- Keeps a lithium pack in place on the flat top of a robot car's chassis plate.
- The pack weighs 98 g. It is 68 mm long, 37.2 wide and 18.8 high, with half-round sides, so only the middle 18.4 mm of its underside is flat.
- Datum: the point on the plate under the pack's middle, x across. Openings in the plate begin at x ±16.5.
- Circuit-board pins hang 24 mm above the plate, and the pack slides in beneath them from one end.
- Jolts of about 10 g; indoor use.
- A teacher must be able to take the pack out without tools.
- 6,000 a year.

Between the plate and the pins there are 24 mm, and the pack takes 18.8. A strap or a tray would have to share the 5.2 mm left and would get in the way of sliding the pack in. Double-sided foam tape needs only 1 mm and leaves 4.2 mm for the hand's aim. It also peels off again.

A 10 g jolt on 98 g is 9.6 N. The pack's flat strip meets the pad over 18.4 x 50 = 920 mm², so the adhesive sees 0.01 MPa. The pad is 30 mm wide, which keeps its edges 1.5 mm from the openings, and 50 mm long, so it stays hidden under the pack. It is die cut from the roll, with 3 mm corners that are slow to lift.

The part in build123d (millimetres):

```python
"""Battery pad."""

import math
from build123d import *

BATTERY_PAD = (30, 50, 1)


def pad(xs, ys, z0, z1, draft=0.0, r=0.0, mode=Mode.ADD, plane=Plane.XY):
    """A rectangular pad or pocket between the limits xs and ys at z0, narrowing toward z1."""
    ends = []
    for z, less in ((z0, 0), (z1, abs(z1 - z0) * math.tan(math.radians(draft)))):
        with BuildSketch(plane.offset(z)) as sketch:
            with Locations((sum(xs) / 2, sum(ys) / 2)):
                sides = abs(xs[1] - xs[0]) - 2 * less, abs(ys[1] - ys[0]) - 2 * less
                RectangleRounded(*sides, r - less) if r else Rectangle(*sides)
        ends.append(sketch.sketch)
    loft(ends, ruled=True, mode=mode) if draft else extrude(ends[0], amount=z1 - z0, dir=plane.z_dir, mode=mode)


def both(half):
    return -half, half


with BuildPart() as foam:
    pad(both(BATTERY_PAD[0] / 2), both(BATTERY_PAD[1] / 2), 0, BATTERY_PAD[2], r=3)

result = foam.part
```
